A robot's cast elbow housing is open at the back, so that hands can reach the cables inside. This part closes it.

Measure up the sloping milled face from the point nearest the tail pivot's axis, and sideways from the middle:

- Upper opening: 88 to 120 up, 42 to either side.
- It runs into a lower slot on one side: 33 to 89 up, 27 to 51 out.
- M5 threads, 8.5 deep: at 8 up and 39 out on the slot's side; at 122 up, 50 out on both sides; at 82 up, 50 out on the other side.
- The face is about 62 wide to either side. Below 67 up it exists only on the slot's side, from about 19 out. A plate meets its plane at 135 up and leans out over it at 44°, from 22 out on the slot's side to 78 out on the other. It is bolted on after this cover.
- Spatter and dust; no load but a knock. 400 a year.

The two openings form an L, so the cover is an L too: a full rectangle would stand out over open air beside the slot. It is a flat blank, which a laser cuts from 2 mm DC01 sheet; it is then deburred and painted.

The upper part runs from 74 to 131 up and 58 to either side. It overlaps its opening by 11 to 16 mm and clears the leaning plate above by just over 1. The leg over the slot is 42 wide and overlaps by at least 7. Its inner corner has an 8 mm radius, the outer ones 4.

Four 5.5 holes take M5 screws, three round the wide part and one at the leg's lower end, so neither end can lift. At 2 mm thick the sheet leaves room for short M5 × 8 screws in the 8.5 deep threads. The upper screw away from the slot lies under the leaning plate: 13 × tan 44° puts the plate 12.5 mm above the face there, and sheet and screw head take 7, so the 5.5 left is too little for a key. That screw is tightened before the plate goes on, and the plate must come off before the cover can.

The model, in build123d:

```python
"""Back cover."""

from build123d import *

PITCH = {3: 0.5, 4: 0.7, 5: 0.8, 6: 1, 8: 1.25, 10: 1.5, 12: 1.75, 16: 1.5, 20: 1.5}
DOWN = (Align.CENTER, Align.CENTER, Align.MAX)
LEAD_IN = 0.5


def outline(points, plane=Plane.XY):
    """A closed sketch through corners (a, b) or (a, b, radius)."""
    turn = sum(p[0] * q[1] - q[0] * p[1] for p, q in zip(points, [*points[1:], points[0]]))
    with BuildSketch(plane) as sketch:
        Polygon(*[p[:2] for p in (points if turn > 0 else points[::-1])], align=None)
        for a, b, radius in (p for p in points if len(p) == 3):
            fillet(sketch.vertices().sort_by_distance((a, b, 0))[0], radius)
    return sketch.sketch


def sink(*tables):
    """Cuts tables of holes into the part being built."""
    cutters = []
    for holes in tables:
        with BuildPart(mode=Mode.PRIVATE) as cutter:
            Cylinder(holes.d / 2, holes.depth, align=DOWN)
            if holes.kind == "tap":
                Cylinder((holes.d - PITCH[holes.d]) / 2, holes.drilled, align=DOWN)
            if holes.kind == "pin":
                Cylinder(holes.d / 2 - 0.1, holes.drilled, align=DOWN)
            if holes.kind in ("pin", "blind") or holes.channel:
                r = (holes.d - PITCH[holes.d]) / 2 if holes.channel else holes.d / 2 - 0.1 * (holes.kind == "pin")
                with Locations((0, 0, -holes.drilled)):
                    Cone(0, r, 0.6 * r, align=DOWN)
            if holes.kind == "fit":
                Cone(holes.d / 2 - LEAD_IN, holes.d / 2 + LEAD_IN, 2 * LEAD_IN, align=DOWN)
        cutters += [seat * cutter.part for seat in holes.seats()]
    add(cutters, mode=Mode.SUBTRACT)


COVER_T = 2
BACK_COVER_SPOTS = [(8, -39), (122, -50), (122, 50), (82, 50)]
BACK_COVER_OUTLINE = [(0, -58, 4), (131, -58, 4), (131, 58, 4), (74, 58, 4), (74, -16, 8), (0, -16, 4)]
BACK_COVER_HOLES = [(5.5, BACK_COVER_SPOTS)]


def blank(points, holes):
    with BuildSketch() as sketch:
        add(outline(points))
        for d, spots in holes:
            with Locations(*spots):
                Circle(d / 2, mode=Mode.SUBTRACT)
    return sketch.sketch


def plate(sketch, thickness, *holes):
    with BuildPart() as part:
        extrude(sketch, thickness)
        if holes:
            sink(*holes)
    return part.part


result = plate(blank(BACK_COVER_OUTLINE, BACK_COVER_HOLES), COVER_T)
```
